A small drone's rotor has two separate blades that swing freely, so that they can be laid back for packing. This one is for rotors that turn clockwise seen from above; 800,000 are needed a year. It pivots on a screw 4.75 mm from the rotor axis. Take z = 0 at the flat top of the motor's bell. The screw has a shoulder 2.2 across and 3.5 high, then a head 3.6 across that ends at z = 4.7. The other blade's pivot is 9.5 mm away.

Two blades together must lift 0.7 N at about 10,000 rpm, and hover at roughly half of that lift for 12 minutes on a small battery. The body stays 69 mm from the rotor axis, and the arm at least 4 mm below the bell's top. Blades will hit furniture and fingers.

Hover power falls as the disc grows, so the blade goes near the room it has: 57.5 mm from pivot to tip, a 124.5 mm disc, with about 7 mm left to the body. It is moulded in PA6, which bends in a strike where a stiffer plastic would crack.

The chord is widest, 15 mm, about halfway out. The blade angle falls from 18° at 20 mm to 7° near the tip, because the tip moves faster. Thickness tapers from 1.9 mm to 0.7 mm to keep the outer part light, and the edges are 0.5 mm so that they fill and aren't sharp to handle. On a turning rotor they can still cut a finger: at 10,000 rpm the tip moves at 65 m/s. The drone must carry a warning to keep hands and faces away until the rotors stand still.

At 10,000 rpm the blade pulls about 23 N on its screw and stands straight by itself. The eye is 6 mm across, leaving 3.5 mm to its neighbour. Its floor is 3.3 mm thick under a 3.5 mm shoulder, so 0.2 mm of play remains when the screw is tight. The head sinks into a recess.

The model, in FreeCAD:

```python
"""Clockwise blade."""

from math import radians, tan

import FreeCAD as App
import Part
from FreeCAD import Vector

EYE_R, EYE_H, EYE_BORE, EYE_FLOOR = 3, 4.7, 2.4, 3.3
BLADE = [  # radius, leading edge, trailing edge, their heights, thickness
    (1.9, 1.7, 1.7, 2.8, 2, 1.9),
    (6, 3.6, 3.6, 3.4, 1.4, 1.6),
    (12, 6.1, 6, 4.1, 0.6, 1.3),
    (20, 7, 7.9, 4.2, -0.6, 1.1),
    (30, 6.8, 8.3, 3.8, -0.7, 1),
    (42, 5.6, 7, 3.1, 0, 0.9),
    (51, 4.4, 4.9, 2.5, 0.9, 0.8),
    (55.5, 3.4, 3.4, 2.1, 1.3, 0.8),
    (57.5, 2.1, 1.9, 1.9, 1.5, 0.7),
]
BLADE_EDGE, BLADE_BEVEL, BLADE_CAMBER = 0.5, 0.25, 0.05
BLADE_SCREW = (3.6, 1.2, 2.2, 2)  # head, its height, shoulder, thread length


def pin(at, d, tip, root, draft=0.7):
    """A round boss, well or hole that is d across at its tip and widens toward its root."""
    h = abs(root - tip)
    return Part.makeCone(d / 2, d / 2 + h * tan(radians(draft)), h, Vector(at[0], at[1], tip), Vector(0, 0, root - tip))


def bezier(points):
    curve = Part.BezierCurve()
    curve.setPoles(points)
    return curve.toShape()


def blade_section(row, hand):
    r, lead, trail, z_lead, z_trail, thick = row
    e, middle, arch = BLADE_EDGE / 2, (z_lead + z_trail) / 2, 2 * BLADE_CAMBER * (lead + trail)
    top, bottom = [
        [
            Vector(r, hand * (lead - bevel), z_lead + s * e),
            Vector(r, hand * (lead - trail + 2) / 2, middle + arch + s * (thick - e)),
            Vector(r, hand * (bevel - trail), z_trail + s * e),
        ]
        for s, bevel in ((1, BLADE_BEVEL), (-1, 0))
    ]
    return Part.Wire([
        bezier(top),
        Part.makeLine(top[2], bottom[2]),
        bezier(bottom[::-1]),
        Part.makeLine(bottom[0], top[0]),
    ])


def aerofoil(hand):
    """hand 1 turns anticlockwise from above."""
    return Part.makeLoft([blade_section(row, hand) for row in BLADE], True, False, False, 8)


hand = -1

eye = Part.makeCone(EYE_R, EYE_R - 0.05, EYE_H - 0.3)
eye_rim = Part.makeCone(EYE_R - 0.05, EYE_R - 0.35, 0.3, Vector(0, 0, EYE_H - 0.3))
part = aerofoil(hand).fuse(eye.fuse(eye_rim)).removeSplitter()
part = part.cut(pin((0, 0), EYE_BORE, 0, EYE_H))
part = part.cut(pin((0, 0), BLADE_SCREW[0] + 0.3, EYE_FLOOR, EYE_H + 1))

result = part.removeSplitter()
Part.show(result)
```
